A hand lever draws the locking plunger of a tilting beam. This piece carries the lever's pivot on the frame and gives its catch pin two places to drop into: lock shut and lock open.

Measure from the pivot's centre, with x pointing away from the frame.

- The frame is a flat steel plate whose face lies at x = -51.25 mm.
- The lever has two cheeks, 14 mm apart, one on each side of this piece. An M8 screw is the pivot.
- The catch pin is 5 mm thick and moves on a radius of 28 mm. It stands at 112° from x with the lock shut and at 144° with it open.
- The plunger and its knob take up all the room more than 12 mm below the pivot.
- A hand may pull 100 N at 116 mm from the pivot with the catch still in.
- Outdoors, 150 a year.

One plate between the cheeks does both jobs, so pivot and catch holes keep their places to each other. Half-inch S355, 12.7 mm thick, leaves 0.65 mm to each cheek. It is laser-cut, and its three holes are drilled, because pins run in them.

The pivot hole is 8.4 mm, in a boss of 11 mm radius that stays just clear of the plunger's room. The catch holes are 5.5 mm, and about 10 mm of plate stand between them.

A pull against the catch gives 100 x 116 / 28 = 414 N on the pin, which is little for this plate. Stiffness and a good weld set the rest. The outline is a taut belt round boss, catch and root. It is cut straight at the frame, where some 28 mm of edge are left to weld.

The model, in build123d:

```python
"""Lock lug. Drawn about the lever's pivot; the catch pin drops into one hole with the lock shut, into the other with it open."""

from collections import namedtuple
from math import acos, atan2, cos, hypot, radians, sin
from build123d import *

PLATE = 12.7
THREADS = {"M3": (3, 0.5, 2.5), "M4": (4, 0.7, 3.3), "M5": (5, 0.8, 4.2), "M6": (6, 1, 5), "M8": (8, 1.25, 6.8), "M10": (10, 1.5, 8.5),
           "M10x1": (10, 1, 9), "M16x1.5": (16, 1.5, 14.5), "M22x1.5": (22, 1.5, 20.5), "M24x1.5": (24, 1.5, 22.5), "M52x1.5": (52, 1.5, 50.5),
           "G1/4": (13.157, 1.337, 11.8), "G3/8": (16.662, 1.337, 15.5)}
GUIDE_LENGTH = 38
LOCK_TRAVEL = 16
KNOB_NECK = 10
LOCK_SWING = 32
LOCK_TOE = 9.5
LOCK_BOSS_R = 11
LOCK_PIVOT_HOLE = 8.4
LOCK_PIVOT_IN = GUIDE_LENGTH + KNOB_NECK - LOCK_TOE / 2 + LOCK_TRAVEL / 2  # from the frame's face
CATCH_R, CATCH_ANGLE, CATCH_HOLE = 28, 112, 5.5
ON_BASE = (Align.CENTER, Align.CENTER, Align.MIN)


def polar(r, angle):
    return r * cos(radians(angle)), r * sin(radians(angle))


def belt(discs, plane=Plane.XY):
    """The taut outline round discs (x, y, r), listed anticlockwise."""
    pairs = list(zip(discs, discs[1:] + discs[:1]))
    normals = [atan2(b[1] - a[1], b[0] - a[0]) - acos((a[2] - b[2]) / hypot(b[0] - a[0], b[1] - a[1])) for a, b in pairs]
    rim = lambda disc, angle: (disc[0] + disc[2] * cos(angle), disc[1] + disc[2] * sin(angle))
    with BuildSketch(plane) as sketch:
        with BuildLine():
            for (a, b), here, after in zip(pairs, normals, normals[1:] + normals[:1]):
                run = Line(rim(a, here), rim(b, here))
                TangentArc(run @ 1, rim(b, after), tangent=run % 1)
        make_face()
    return sketch.sketch


def rod(d, z0, z1, centre=(0, 0), plane=Plane.XY, mode=Mode.ADD):
    with Locations(plane.location * Pos(*centre, z0)):
        Cylinder(d / 2, z1 - z0, align=ON_BASE, mode=mode)


def bore(d, z0, z1, centre=(0, 0), plane=Plane.XY):
    rod(d, z0, z1, centre, plane, Mode.SUBTRACT)


Drilled = namedtuple("Drilled", "at way d depth thread thread_depth sink flat", defaults=(None, 0, 0, False))
NEG_Z = (0, 0, -1)


def drill(holes):
    for hole in holes:
        plane = Plane(hole.at, z_dir=hole.way)
        bore(hole.d, -0.5, hole.depth, plane=plane)
        if not hole.flat:
            with Locations(plane.location * Pos(0, 0, hole.depth)):
                Cone(hole.d / 2, 0, 0.3 * hole.d, align=ON_BASE, mode=Mode.SUBTRACT)
        if hole.thread:
            bore(THREADS[hole.thread][0], -0.5, hole.thread_depth, plane=plane)
        if hole.sink:
            with Locations(plane):
                Cone(hole.sink / 2, 0, hole.sink / 2, align=ON_BASE, mode=Mode.SUBTRACT)


CATCHES = [polar(CATCH_R, CATCH_ANGLE + angle) for angle in (0, LOCK_SWING)]
LOCK_LUG_HOLES = [Drilled((*centre, PLATE), NEG_Z, d, PLATE + 1) for centre, d in (((0, 0), LOCK_PIVOT_HOLE), *[(catch, CATCH_HOLE) for catch in CATCHES])]

with BuildPart() as part:
    extrude(belt([(0, 0, LOCK_BOSS_R), (*CATCHES[0], 8), (-LOCK_PIVOT_IN - 6, 20, 13)]), amount=PLATE)
    split(bisect_by=Plane.YZ.offset(-LOCK_PIVOT_IN))
    drill(LOCK_LUG_HOLES)

result = part.part
```
